Two of these transparent walls close the ends of a display case and hold its top board 238 mm above its base board. Both boards have the same three mortises, 2.2 mm wide, 5.5 mm deep and round-ended. The middle one, the datum, is 21.3 mm long overall and must grip after a hand push; the others, 25.2 mm long, are centred 85 mm in front and behind. The boards grow and shrink by about 1% along the wall over a year. A sliding door's rear face passes 114.5 mm in front of the datum, can come 0.3 mm nearer through play, and must never rub. The back wall ends 0.5 mm from this wall's inner face, 110 to 112 mm behind the datum, and should be covered; the boards end at 115 mm. A hand on the top puts 50 to 100 N on one wall. The yearly need is 4,000.

A 2.2 mm mortise calls for 2 mm sheet, which may be 0.1 mm thicker. I laser-cut extruded acrylic and put the fit on the tabs' length, because the cut is more exact than the sheet's thickness.

All tabs are 21 mm long. At the sheet's corners the middle mortise measures 20 mm, so the tab bites 0.5 mm at each end. It is 5 mm high with tapered tips and enters before the 4 mm outer tabs, which have almost 1.5 mm of room at each end for the boards' movement. No tab reaches the mortise floor, so the shoulders, 238 mm apart, carry the load.

The wall is 227 mm long. That covers the back wall's end and leaves 1 mm to the door, of which season and play use up to 0.9 mm. As a pinned strip it would buckle at about 79 N, short of the 100 N, and thicker sheet would not fit. But its ends are not free to turn: with 0.2 mm of play the 5 mm tab tilts by only about 0.2/5 = 0.04 rad, which the wall reaches at a bow of 0.04 × 238/π = 3 mm. From there the mortises hold the ends, and held ends raise the buckling load fourfold, to about 316 N. So the wall carries the 100 N, bowed by a few millimetres. It fits either way round.

CAD program (CadQuery, mm):

```python
"""Side wall, drawn lying flat: X runs along the wall, Y up it and Z through the sheet.

The origin is the wall's centre, midway between the two middle tabs.
"""

import cadquery as cq

HEIGHT = 260
WOOD = 11  # thickness of the base and top boards: bare sanded pine, grain square to this wall
SHEET = 2  # extruded acrylic, stock thickness, within 0.1
TAB_R = 0.5  # corners of walls and door
INSIDE_H = HEIGHT - 2 * WOOD
TAPER = 0.8, 2  # lead-in at the tip of a tight tab: along the edge, and high
SIDE_D = 227
SIDE_PITCH = 85
TAB_L = 21
TIGHT_TAB_H, FREE_TAB_H = 5, 4  # short of the mortise's floor, so that the shoulders bear


def tongue(length, height, lead_in):
    """A rectangle with its corners cut off as a lead-in."""
    x, y = length / 2, height / 2
    along, high = lead_in
    end = [(x - along, -y), (x, high - y), (x, y - high), (x - along, y)]
    return cq.Workplane("XY").polyline(end + [(-u, -v) for u, v in end]).close()


width = SIDE_D
pitch = SIDE_PITCH

free_tabs = (
    cq.Workplane("XY")
    .pushPoints([(-pitch, 0), (pitch, 0)])
    .box(TAB_L, INSIDE_H + 2 * FREE_TAB_H, SHEET)
)

wall = (
    cq.Workplane("XY")
    .box(width, INSIDE_H, SHEET)
    .union(tongue(TAB_L, INSIDE_H + 2 * TIGHT_TAB_H, TAPER).extrude(SHEET / 2, both=True))
    .union(free_tabs)
    .edges("|Z")
    .fillet(TAB_R)
)

result = wall
```
